- Bridges the line and load jaws of one pole while a meter is changed: 200 A, 600 V.
- Datum: the shaft it turns on, and its own middle plane; mm.
- It turns 90°. At the end, both its tips are wedged between a fixed copper finger and a sprung tail, which touch when empty. The fingers start 22.8 from the axis, the tails 29.
- The tail is an arm 32 long and must be turned about 6° to release the meter.
- An insulating deck 10 from the axis is the end stop. A slot through it, 5.2 wide, lets the blade turn: it reaches 19 from the axis on the side where a tip lands, and 37.5 on the other, where the other tip swings up.
- An insulating hub is moulded through it: 18.6 × 14.6 with 5 corners, plus keys 3.6 wide and 24 across, all turned 20° to the blade. The hub's flanges cover 30 across.
- 60,000 a year.

Thickness does the mechanical work: 32 × tan 6.1° = 3.42 mm turns the tail far enough, so the blade is blanked from 3.42 copper, then tumbled and tinned.

It is 20 wide, so its edge lands on the deck just as it lies level, and 74 long, which puts 8 mm of each tip under its tail. Around the hub it swells to 37 across. That leaves 8.7 of copper on each side of the hub. The narrowest place is beside the keys, with 7.3 from a key's tip to the fillet where the swell begins: 2 × 7.3 × 3.42 = 50 mm² for the two sides, or 4.0 A/mm² over a short neck. At the plain width of 20 the hole would leave almost nothing.

A square edge would butt against the closed contacts. So the leading edge of each tip is ground with a 15° bevel, 5 wide, on both faces, down to about 0.7 thick. The bevels start 22 from the axis, short of the fingers. Only one edge of each tip leads, so the others stay square.

The part in CadQuery (millimetres):

```python
"""Bypass blade. About the shaft, which runs along z."""

from math import hypot, radians, tan
import cadquery as cq

SHAFT_D = 12
FLATS = 8
LEAN = 20
BYPASS_T, BYPASS_W, BYPASS_L, BYPASS_EYE = 3.42, 20, 74, 37
BEVEL_W, BEVEL_ANGLE, BEVEL_FROM = 5, 15, 22  # lead-in on both faces of each leading edge
HUB_WALL = 3.3
KEYWAY = (3.6, 24)  # across the blade's hole


def hub_section():
    return (
        cq.Sketch()
        .rect(SHAFT_D + 2 * HUB_WALL, FLATS + 2 * HUB_WALL, angle=-LEAN)
        .vertices()
        .fillet(5)
        .reset()
    )


def blade_hole():
    keyway = cq.Sketch().rect(*KEYWAY, angle=-LEAN).vertices().fillet(1.2).reset()
    hub = base.placeSketch(hub_section()).extrude(BYPASS_T)
    return hub.union(base.placeSketch(keyway).extrude(BYPASS_T))


bevelled = True

edge, face = BYPASS_W / 2, BYPASS_T / 2
base = cq.Workplane("XY", origin=(0, 0, -face))


def at_eye_corner(e):
    c = e.Center()
    return abs(hypot(c.x, c.y) - BYPASS_EYE / 2) < 0.01 and abs(c.y) > 1


blade = (
    base.rect(BYPASS_W, BYPASS_L)
    .extrude(BYPASS_T)
    .edges("|Z")
    .fillet(6)
    .union(base.circle(BYPASS_EYE / 2).extrude(BYPASS_T))
    .edges("|Z")
    .filter(at_eye_corner)
    .fillet(5)
    .cut(blade_hole())
)

if bevelled:
    bevel = (
        cq.Workplane("XZ", origin=(0, BEVEL_FROM, 0))
        .polyline(
            [
                (edge - BEVEL_W, face),
                (edge, face - BEVEL_W * tan(radians(BEVEL_ANGLE))),
                (edge, face),
            ]
        )
        .close()
        .extrude(-BYPASS_L / 2)
    )
    for turn in (0, 180):
        cutter = bevel.rotate((0, 0, 0), (0, 0, 1), turn)
        blade = blade.cut(cutter).cut(cutter.mirror("XY"))

result = blade
```
